An angle sensor reads a motor shaft through a round magnet, 6 mm across and 2.5 mm thick, which has to be carried on the shaft's rear end. The shaft offers a hole 4 mm across and 5.5 mm deep, the sensor's face lies 5.9 mm behind the shaft's end and needs about 2.6 mm of air to see the right field, and the carrier turns at up to 1,530 rpm in a fixed 14 mm hole. Nothing near the magnet may draw its field away; 1,500 a year.

Brass doesn't disturb the field and turns fast, so the holder is turned and parted from C360 bar, and the magnet's seat is bored afterwards.

The air gap sets the length. With 5.9 mm from shaft to sensor and 2.6 mm of air, the magnet's face must stand 3.3 mm behind the shaft. The head is therefore 3.3 mm long, and its seat is 2.5 mm deep, so the magnet ends flush on a 0.8 mm floor.

The head is 8 mm across, which leaves a wall of about 1 mm round the magnet and 3 mm of air to the fixed hole. The stem is 3.94 mm by 3.5 mm. It has 0.06 mm for adhesive, and it ends 2 mm short of the bottom of the hole, so the head's shoulder sets the position.

The part in FreeCAD (millimetres):

```python
"""Magnet holder. z = 0 lies on the shaft's rear end"""

import FreeCAD as App
import Part
from FreeCAD import Vector

EDGE = 0.3
BREAK = 0.2
GLUE_GAP = 0.06  # on the diameter of a bonded seat
HOLDER_D = 8
HOLDER_L = 3.3
STEM_D = 4
STEM_L = 3.5
SENSE_MAGNET_D, SENSE_MAGNET_T = 6, 2.5


def chamfered(corners):
    """Corners (diameter, z) or (diameter, z, chamfer) of a closed half section, as points in the XZ plane."""
    at, points = [Vector(c[0] / 2, 0, c[1]) for c in corners], []
    for k, corner in enumerate(corners):
        if len(corner) == 2:
            points.append(at[k])
        else:
            points += [at[k] + (beside - at[k]).normalize() * corner[2] for beside in (at[k - 1], at[(k + 1) % len(at)])]
    return points


def section(*corners):
    """The face of a half section, to be revolved about z."""
    points = chamfered(corners)
    return Part.Face(Part.makePolygon(points + [points[0]]))


holder = section(
    (0, SENSE_MAGNET_T - HOLDER_L), (SENSE_MAGNET_D + GLUE_GAP, SENSE_MAGNET_T - HOLDER_L), (SENSE_MAGNET_D + GLUE_GAP, -HOLDER_L, EDGE),
    (HOLDER_D, -HOLDER_L, BREAK), (HOLDER_D, 0, BREAK), (STEM_D - GLUE_GAP, 0), (STEM_D - GLUE_GAP, STEM_L, EDGE), (0, STEM_L),
).revolve(Vector(0, 0, 0), Vector(0, 0, 1), 360)

result = holder
Part.show(result)
```
